When a server is lifted back into its rack slide, its inner rail has to find the mouth of the middle rail, blind. This part leads it in, from up to 2 mm off in height and 1 mm off toward the rack. It also parks the ball cage at the mouth while the inner rail is away.

From the middle rail's mouth, centre line and web face:
- The inner rail is 21.5 mm high; its lips run 0.7 mm above the web.
- The middle rail's raceways suit 3 mm balls at 11.7 mm either side, 2.1 mm up.
- A stud stands 10 mm behind the mouth, 8.5 mm across at its foot and 9 mm higher up.
- The parked cage begins 27 mm behind the mouth. Its 0.4 mm web lies 0.15 mm up, with an opening 15 mm wide that widens to 16.7 mm at 12.8 mm from its front edge.
- The server's side passes 6 mm up, and the outer rail's web lies 2.5 mm down.

It must hold the cage against about 25 N, yet release it under the loaded balls. Room ahead: 10 mm. 100,000 a year.

Guiding, snapping and sliding against zinc all suit acetal, moulded in one piece without undercuts. The funnel reaches 8 mm ahead of the mouth and opens to 26.4 mm, so it takes the 21.5 mm rail 2.4 mm off either way. Its floor ramps up and takes the lips 1.5 mm low.

Two side walls fill the raceways to within 0.1 mm and key the guide in height. The stud passes through a hole in the 0.9 mm tongue, and its wider head traps it.

Behind the stud the tongue splits into two arms, 21 mm long and 5.4 mm wide, with 0.75 mm barbs that snap behind the narrow part of the cage's opening. Each arm gives 0.65 mm, a strain of 1.5 x 5.4 x 0.65 / 21² = 1.2 %, which acetal bears at each full stroke. The barbs' faces stand at 80 degrees, so they hold but can still let go. I estimate 28 N, little above the 25 N asked; friction will shift it, so it needs a test.

CAD program (OpenSCAD, mm):

```openscad
// Entry guide. Funnels the inner rail to the balls; its two springy arms clip the inner cage, and hold it forward until the rail fills it.
//
// x = 0 is the middle rail's mouth, and z = 0 lies 3.5 mm below its web face.

$fn = 96;
eps = 0.01;

RAIL_T = 1;
NOTCH = 1.5;
HEIGHT = 40;
BALL_D = 3;
// ball rows, and the middle web's underside
BALL_Z = 5.6;
MIDDLE_Z = 2.5;
HEM_GAP = 0.8;
RACE_DEPTH = BALL_D / 2 + RAIL_T;  // from a ball's middle to the back of its raceway
OUTER_BALL_Y = HEIGHT / 2 - RACE_DEPTH;
INNER_BALL_Y = OUTER_BALL_Y - 2 * RACE_DEPTH - HEM_GAP;
MIDDLE_TOP = MIDDLE_Z + RAIL_T;
FRONT = -24;
MIDDLE_FRONT = -32;

GUIDE_L = 27;
GUIDE_T = 0.8;
GUIDE_Y = 10.9;
GUIDE_Z = 1.9;
GUIDE_TOP = 9;
TONGUE_W = 17;
FUNNEL_L = FRONT - MIDDLE_FRONT;
FLARE = 2.3;

CATCH_ROOT = -19;
CATCH_L = 21;
CATCH_T = 0.9;
CATCH_Y = 7.4;
CATCH_SLIT = 4;
BARB_H = 0.75;
BARB_ANGLE = 80;
CATCH_PLAY = 0.1;
BARB_X = CATCH_ROOT - CATCH_L + BARB_H / tan(BARB_ANGLE);

LOCK_STUD_X = MIDDLE_FRONT - 10;
LOCK_STUD_D = 9;
LOCK_STUD_H = 2.1;
LOCK_STUD_EDGE = 0.3;
DOVETAIL = 15;

// Radius of the dovetail, z above the middle rail's web.
function lock_stud_r(z) =
    LOCK_STUD_D / 2 - (LOCK_STUD_H - LOCK_STUD_EDGE - z) * tan(DOVETAIL);

floor = MIDDLE_TOP + GUIDE_T;
tip = CATCH_ROOT - CATCH_L;
race_y = INNER_BALL_Y + BALL_D / 2 - CATCH_PLAY;

module both_sides() {
    children();
    mirror([0, 1, 0]) children();
}

module funnel_profile() {
    polygon([
        [0, GUIDE_Y],
        [FUNNEL_L, GUIDE_Y + FLARE],
        [FUNNEL_L, race_y + NOTCH],
        [0, race_y + 0.5]
    ]);
}

// funnel, its sides drafted
module funnel(draft = 0.6) {
    hull() {
        translate([0, 0, GUIDE_Z])
            linear_extrude(eps) funnel_profile();
        translate([0, 0, GUIDE_TOP - eps])
            linear_extrude(eps)
                offset(delta = -(GUIDE_TOP - GUIDE_Z) * tan(draft))
                    funnel_profile();
    }
}

module ramp(width, top) {
    rotate([90, 0, 0])
        linear_extrude(width, center = true)
            polygon([
                [0, GUIDE_Z],
                [FUNNEL_L, GUIDE_Z],
                [FUNNEL_L, GUIDE_Z + GUIDE_T],
                [1, top],
                [0, top]
            ]);
}

// walls, keyed in the raceways
module wall() {
    translate([-GUIDE_L, 0, 0])
        rotate([90, 0, 90])
            linear_extrude(GUIDE_L + 0.5)
                polygon([
                    [GUIDE_Y, MIDDLE_TOP],
                    [GUIDE_Y + GUIDE_T, MIDDLE_TOP],
                    [race_y, BALL_Z],
                    [race_y - 0.5, BALL_Z + 1.2],
                    [race_y - 0.55, GUIDE_TOP],
                    [GUIDE_Y + 0.06, GUIDE_TOP]
                ]);
}

// tongue, and the arms of the cage catch
module tongue() {
    half = [
        [eps, TONGUE_W / 2],
        [CATCH_ROOT + 2, TONGUE_W / 2],
        [CATCH_ROOT, CATCH_Y],
        [BARB_X, CATCH_Y],
        [tip, CATCH_Y + BARB_H],
        [tip - 4, CATCH_Y - BARB_H]
    ];
    translate([0, 0, MIDDLE_TOP])
        linear_extrude(CATCH_T)
            difference() {
                polygon(concat(
                    half,
                    [for (i = [len(half) - 1 : -1 : 0]) [half[i][0], -half[i][1]]]
                ));
                hull()
                    for (side = [-1, 1])
                        translate([tip + side * (CATCH_L - CATCH_SLIT / 2), 0])
                            circle(d = CATCH_SLIT);
                translate([LOCK_STUD_X - MIDDLE_FRONT, 0])
                    circle(r = lock_stud_r(GUIDE_T) + 0.05);
            }
}

union() {
    both_sides() funnel();

    // ramps, lower under the inner rail's lips
    ramp(2 * race_y + 0.5, floor - 0.25);
    ramp(TONGUE_W, floor);

    both_sides() wall();
    tongue();
}
```
